Lowest plate of a research drone; it must hold lidar and cameras steady to each other. Origin at the aircraft's centre, x aft, mm.

Below: the lidar, 103 mm across and 830 g, on the axis (4, 0), with a central 1/4-20 thread and two 4 mm dowels at y = ±44.45. Its beams start 39 mm below the plate and rise 15 degrees, so nothing may reach beyond 145 mm from its axis.

Above: four M3 posts at x = -45 and 51, y = ±41. A 15 mm square camera bar lies across at x = -64.5, with M2.5 bolts at y = ±45. A 70 x 28 mm board is centred at (4, -64), with M2.5 holes at x = -27 and 35, y = -74 and -54. Taped boxes: 32 x 50 mm at (78, 0), and 40 x 20 mm at (72, ±56).

Landings reach three times the weight. Five a year.

One flat piece should carry both lidar and camera bar, so that no joint but their own bolts comes between them. I rout it from 2 mm phenolic laminate, which also insulates under the electronics.

The contents set the outline. The bar's front face gives x = -72, the aft box plus a 4 mm margin gives x = 98, and the board gives y = ±80. The farthest corner is about 120 mm from the lidar's axis, clear of the beams. The front corners are cut back.

For stiffness I treat the plate as a beam between the post rows, 96 mm apart. The lidar's 8 N bends it 0.2 mm at a modulus of 7 GPa. A landing at three times the weight gives 5 to 6 MPa, which is small.

The lidar hangs on one screw through a 6.6 mm hole. Its dowels are bonded into 4.1 mm holes, so it returns to the same heading after removal.

CAD program (build123d, mm):

```python
"""Sensor plate."""

from build123d import *

SHEET = 2                                   # the plate's thickness
M25_CLEAR = 2.7
M3_CLEAR = 3.4
POSTS = [(x, y) for x in (-45, 51) for y in (-41, 41)]
SENSOR_EDGE = [(98, 74), (92, 80), (-58, 80), (-72, 55)]
LIDAR_X = 4
LIDAR_DOWELS = 88.9
LIDAR_PIN = (4, 6)
TIMING_AT = (4, -64)
TIMING_HOLES = [(x, y) for x in (-31, 31) for y in (-10, 10)]
BAR_X = -64.5
BAR_BOLT_Y = 45


def halves(points):
    """A whole outline from its half above the x axis."""
    return points + [(x, -y) for x, y in reversed(points)]


def outline(points, radius=0):
    """A polygon with rounded corners, as a sketch."""
    turning = sum(a[0] * b[1] - a[1] * b[0] for a, b in zip(points, points[1:] + points[:1]))
    with BuildSketch() as sketch:
        Polygon(*(points if turning > 0 else points[::-1]), align=None)
        if radius:
            fillet(sketch.vertices(), radius)
    return sketch.sketch


TIMING_POSTS = [(TIMING_AT[0] + x, TIMING_AT[1] + y) for x, y in TIMING_HOLES]
BAR_POSTS = [(BAR_X, s * BAR_BOLT_Y) for s in (-1, 1)]

with BuildPart() as part:
    extrude(outline(halves(SENSOR_EDGE), 4), SHEET)
    with Locations((LIDAR_X, 0)):
        Hole(3.3)                                       # the lidar's 1/4-20 screw
        with GridLocations(0, LIDAR_DOWELS, 1, 2):
            Hole(LIDAR_PIN[0] / 2 + 0.05)               # its dowels are bonded in
    with Locations(*POSTS):
        Hole(M3_CLEAR / 2)
    with Locations(*TIMING_POSTS, *BAR_POSTS):
        Hole(M25_CLEAR / 2)

result = part.part
```
